Needed: 300 housings a year for the motor plug at the rear of a robot's base.
- It stands with its open side on a flat steel plate, over a gasket. The plate can be drilled to suit.
- Datum: centre of the 60 mm lead port in that plate. The room reaches 163 mm to each side, where the lid screws of the neighbouring boxes stand, 80 mm up and 180 mm down. From 155 mm down, the robot's base backs the plate and leaves no room for screw heads behind it within 90 mm of the middle.
- Panel connector, size 32 B, facing away from the plate: cut-out 86 wide × 74 high, four M5 screws on 110 × 65, flange 124 × 90.
- Six motor leads, three of 14 mm and three of 11 mm, and an earth lead of 6 mm run from the connector to the port and must bend inside.
- Six spare entries M16 × 1.5, plugged at delivery.
- Load: a 300 N tug on the plug. Spray and dust, IP65.

Six stiff leads have to turn inside, so the box needs depth behind the connector but not above it. I step the front: 122 mm deep below, 92 mm above. It measures 320 × 214 mm, which leaves 3 mm to the screw heads on each side; a width of 326 mm would leave only 0.2 mm, which a sand casting's tolerance uses up. The screws at both ends stand 153 mm from the middle, and the plate is drilled and the gasket cut to suit.

No standard profile has that step, and welding thin walls tight is slow work, so it is sand-cast in A356. It is moulded open side up with 1.5° of draft and walls of 7 mm, and needs no side core.

Besides the holes and the connector's opening, only the sealing faces are machined: the open rim, a raised pad for the connector, and a 29 mm boss at each spare entry, spot-faced with a 32 mm cutter. Pad and spots bring the wall to 9 mm, which gives the M5 and M16 × 1.5 threads more length. The M5 holes run right through, so their screws are set in thread-locking compound, which seals them. The connector sits low and to one side, away from the port, so the leads get a longer bend. Eight M6 threads in bosses round the rim press the gasket, with extra ones between the corners on three sides. The bottom does without: the base backs the plate there, and the box's wall, 122 mm deep, is stiff on edge.

The model, in build123d:

```python
"""Motor box body. The origin is the middle of the open rim, 57 mm below the lead port's centre; y points up, z away from the plate."""

import functools
import math
from collections import namedtuple
from build123d import *

THREAD_PITCH = {3: 0.5, 4: 0.7, 5: 0.8, 6: 1, 8: 1.25, 10: 1.5, 12: 1.75, 16: 2, 20: 2.5, 24: 3}
TAP_DRILL = {3: 2.5, 4: 3.3, 5: 4.2, 6: 5, 8: 6.8, 10: 8.5, 12: 10.2, 16: 14, 20: 17.5, 24: 21}
FINE_PITCH = {10: 1, 16: 1.5}  # of fine threads, such as the spare cable entries
STOCK, DRAFT = 3, 1.5  # machining stock and draft of the castings


def polar(r, angle, centre=(0, 0)):
    return centre[0] + r * math.cos(math.radians(angle)), centre[1] + r * math.sin(math.radians(angle))


def circle_of(r, count, first=0):
    return [polar(r, first + 360 * k / count) for k in range(count)]


def corners(x, y):
    return [(x, y), (-x, y), (-x, -y), (x, -y)]


BOX_FACE = 9
MOTOR_BOX, MOTOR_BOX_WALL, MOTOR_BOX_DEPTHS, MOTOR_BOX_STEP = (320, 214), 7, (92, 122), 126  # width and height; it is deeper below the step
MOTOR_BOX_R, MOTOR_BOX_INSIDE = 10, [size / 2 - MOTOR_BOX_WALL for size in MOTOR_BOX]
MOTOR_BOX_SPOTS = corners(*MOTOR_BOX_INSIDE) + circle_of(MOTOR_BOX_INSIDE[0], 2) + corners(55, MOTOR_BOX_INSIDE[1])[:2]
MOTOR_SOCKET_AT, SPARE_SPOT_D, SPARE_PORTS = (82, -44), 32, [(y, 62) for y in range(-120, 121, 48)]
Holes = namedtuple("Holes", "face spots d depth tap pitch", defaults=(0, 0))
ADD = Mode.ADD
SUBTRACT = Mode.SUBTRACT


def facing(way, at, centre=(0, 0)):
    """The plane that looks along way ("+X" to "-Z") at that coordinate; centre is on the other two axes, in their order."""
    k, sign = "XYZ".index(way[1]), int(way[0] + "1")
    origin, normal = [*centre[:k], at, *centre[k:]], [0, 0, 0]
    normal[k] = sign
    return Plane(origin, x_dir=(0, 1, 0) if k == 0 else (1, 0, 0), z_dir=normal)


def outline(points, plane=Plane.XZ):
    """A closed sketch through points; a third number rounds that corner, or chamfers it if negative."""
    face = Face(Wire.make_polygon([(p[0], p[1], 0) for p in points]))
    for p in points:
        if len(p) > 2:
            corner = [face.vertices().sort_by_distance((p[0], p[1], 0))[0]]
            face = face.fillet_2d(p[2], corner) if p[2] > 0 else face.chamfer_2d(-p[2], -p[2], corner)
    return plane * (face if face.normal_at().Z > 0 else -face)


def slab(sketch, way, depth, mode=ADD):
    """Extrudes a sketch along way ("+X" to "-Z")."""
    extrude(sketch, depth, dir=facing(way, 0).z_dir, mode=mode)


def turn(points, face=Plane.XY, mode=ADD):
    """Revolves the half section (radius, height above face) about the normal of face."""
    revolve(outline(points, Plane(face.origin, face.x_dir, -face.y_dir)), Axis(face.origin, face.z_dir), mode=mode)


def peg(face, r, low, high, mode=ADD, edge=0):
    """A round boss or room on face, from low to high above it; with edge it is drafted, and its top is rounded or, up to 2, chamfered."""
    top = (r - (high - low) * math.tan(math.radians(DRAFT)), high, edge if edge > 2 else -0.7 * edge) if edge else (r, high)
    turn([(0, low), (r, low), top, (0, high)], face, mode)


def tapped(face, spots, m, depth):
    return Holes(face, spots, TAP_DRILL[m], depth + 3 * THREAD_PITCH[m], (m, depth))


def tapped_through(face, spots, m, depth):
    return Holes(face, spots, TAP_DRILL[m], depth + 3 * THREAD_PITCH[m], (m, depth + 2 * THREAD_PITCH[m]))


def ported(face, spots, m, depth, drilled):
    return Holes(face, spots, m - FINE_PITCH[m], drilled, (m, depth), FINE_PITCH[m])


def spot_face(face, d):
    peg(face, d / 2, 0, 2 * STOCK, SUBTRACT)


def drill(*patterns):
    """Drilled and tapped holes, each with the drill's point."""
    tools = []
    for h in patterns:
        r = h.d / 2
        thread = [(h.tap[0] / 2, 0), (h.tap[0] / 2, -h.tap[1]), (r, -h.tap[1])] if h.tap else [(r, 0)]
        tool = Solid.revolve(outline([(0, 0), *thread, (r, -h.depth), (0, -h.depth - 0.6 * r)]), 360, Axis.Z)
        tools += [tool.moved(h.face.location * Pos(*spot)) for spot in h.spots]
    add(tools, mode=SUBTRACT)


def holes_on(way, at, spots):
    """A face and its spots for a hole pattern, from spots on the other two axes in their order."""
    face = facing(way, at)
    return face, [tuple(face.to_local_coords(facing(way, at, spot).origin))[:2] for spot in spots]


def seats(h, lift=0):
    """Where the screws of a hole pattern bear."""
    return [h.face.location * Pos(*spot, lift) for spot in h.spots]


Socket = namedtuple("Socket", "flange body opening spots screw port")
MOTOR_SOCKET = Socket((45, 62), (41, 47), (37, 43), corners(32.5, 55), 5, 60)  # size 32 B: cut-out 86 x 74, four M5 on 110 x 65
CUT_OUT_R = 3.5
MOTOR_SOCKET_FACE = Plane((*MOTOR_SOCKET_AT, MOTOR_BOX_DEPTHS[1] + 2), x_dir=(0, 1, 0), z_dir=(0, 0, 1))
MOTOR_BOX_HOLES = {"back": tapped(*holes_on("-Z", 0, MOTOR_BOX_SPOTS), 6, 13),
                   "socket": tapped_through(MOTOR_SOCKET_FACE, MOTOR_SOCKET.spots, MOTOR_SOCKET.screw, BOX_FACE),
                   "spare": ported(facing("+Z", MOTOR_BOX_DEPTHS[0] + 2), SPARE_PORTS, 16, BOX_FACE + 3, BOX_FACE + 5)}


def socket_opening(socket, face, play=0, r=CUT_OUT_R):
    return outline([(*spot, r) for spot in corners(*(half - play for half in socket.opening))], face)


def motor_box_form(wall=0):
    """The stepped block of the motor box, or the room in it."""
    x, y = (size / 2 - wall for size in MOTOR_BOX)
    (upper, lower), step = (depth - wall for depth in MOTOR_BOX_DEPTHS), MOTOR_BOX_STEP - MOTOR_BOX[1] / 2 - wall
    with BuildPart() as part:
        extrude(outline([(*spot, MOTOR_BOX_R - wall) for spot in corners(x, y)], facing("+Z", -STOCK)), lower + STOCK, taper=DRAFT)
        extrude(outline([(step - 2, lower + 1), (step, upper, 4 + wall), (y + 1, upper), (y + 1, lower + 1)], Plane.YZ), x + 1, both=True, mode=SUBTRACT)
        for spot in MOTOR_BOX_SPOTS * bool(wall):
            turn([(0, -STOCK), (wall, -STOCK), (wall + 3.5, lower), (0, lower)], facing("+Z", 0, spot), SUBTRACT)
    return part.part


@functools.cache
def motor_box_skin():
    with BuildPart() as part:
        add(motor_box_form())
        extrude(outline([(*spot, 7) for spot in corners(*(half + 3 for half in MOTOR_SOCKET.flange))], MOTOR_SOCKET_FACE.offset(-3)), 3 + STOCK, taper=DRAFT)
        for at in seats(MOTOR_BOX_HOLES["spare"]):
            turn([(0, -3), (15, -3), (14, STOCK), (0, STOCK)], Plane(at))
    return part.part


with BuildPart() as part:
    add(motor_box_skin())
    add(motor_box_form(MOTOR_BOX_WALL), mode=SUBTRACT)
    split(bisect_by=Plane.XY)
    split(bisect_by=MOTOR_SOCKET_FACE, keep=Keep.BOTTOM)
    slab(socket_opening(MOTOR_SOCKET, MOTOR_SOCKET_FACE), "-Z", BOX_FACE + 1, SUBTRACT)
    for at in seats(MOTOR_BOX_HOLES["spare"]):
        spot_face(Plane(at), SPARE_SPOT_D)
    drill(*MOTOR_BOX_HOLES.values())

result = part.part
```
